- Gives the picture in a camera finder clean dark edges at both sides and the rear, under the prism.
- Datum: centre line x, finder front face y (mm).
- Below: a flat seat outside x = ±23.3, and behind y 48.5.
- Above: the prism's glass base, held 0.25 above the seat. It is 49 wide to y 46, then narrows to 32 at y 74.5, and presses down with about 85 N.
- Front rails on the seat: x 24.6 to 26, y 12 to 16.3, both sides.
- Rear rails: y 50.5 to 56, 0.1 outside the glass.
- The front of the picture stays open: a lit display shows there, up to y 11.5.
- It must drop in without adjustment and not scratch glass.
- 10,000 a year.

Since the display needs the front edge free, the mask is a U and not a closed frame. Black PET film, 0.25 mm thick, fills the gap under the glass exactly, is opaque and is softer than the prism.

Its inner edges lie at x = ±23 and y = 47. They stand 0.3 mm and 1.5 mm inside the edges of the seat, so the eye sees the cut film and not the moulded housing. Arms that end behind the front rails stop 5 mm short of the display, and there the housing's edge shows at both sides, with a step of 0.3 mm. So each arm has a tongue from y 16.5 on to y 11.5, between x 23 and 24.4, which passes inside the front rail with 0.2 mm to spare. The inner corners are cut across by 0.8 mm.

The rails do the locating. The arms end at y 16.5, 0.2 mm behind the front rails, and the rear web fits between the rear rails with 0.2 mm at each side. The film needs no glue, because the prism holds it down.

A matched punch and die cuts it from sheet. The arms are 3.2 mm wide, enough for a steel-rule die to cut without tearing, but the tongues, at 1.4 mm, are too narrow for steel rules.

The part in CadQuery (millimetres):

```python
"""Field mask."""

import cadquery as cq

PLAY = 0.1
MASK_T = 0.25
MASK_HALF = 23
MASK_Y = (16.5, 47)
BAY_Y = 11.5  # front edge of the seat, where the display ends
BASE_END = 74.5
PRISM_HALF = 24.5
TAPER_Y = 46
ROOF_HALF = 16
RAIL_Y = (50.5, 56)


def prism_side(y, gap=0):
    """A point beside the glass, where it narrows toward the tail."""
    return PRISM_HALF + gap - (y - TAPER_Y) * (PRISM_HALF - ROOF_HALF) / (BASE_END - TAPER_Y), y


(y0, y1), side = MASK_Y, MASK_HALF + 3.2
tongue = PRISM_HALF - PLAY  # the tongues pass inside the front rails
half = [(MASK_HALF - 0.8, y1), (MASK_HALF, y1 - 0.8), (MASK_HALF, BAY_Y), (tongue, BAY_Y), (tongue, y0), (side, y0), (side, y1 + 0.6),
        prism_side(RAIL_Y[0] - PLAY, -PLAY), prism_side(RAIL_Y[1], -PLAY)]
mask = (
    cq.Workplane("XY")
    .polyline(half + [(-x, y) for x, y in half[::-1]])
    .close()
    .extrude(MASK_T)
)

result = mask
```
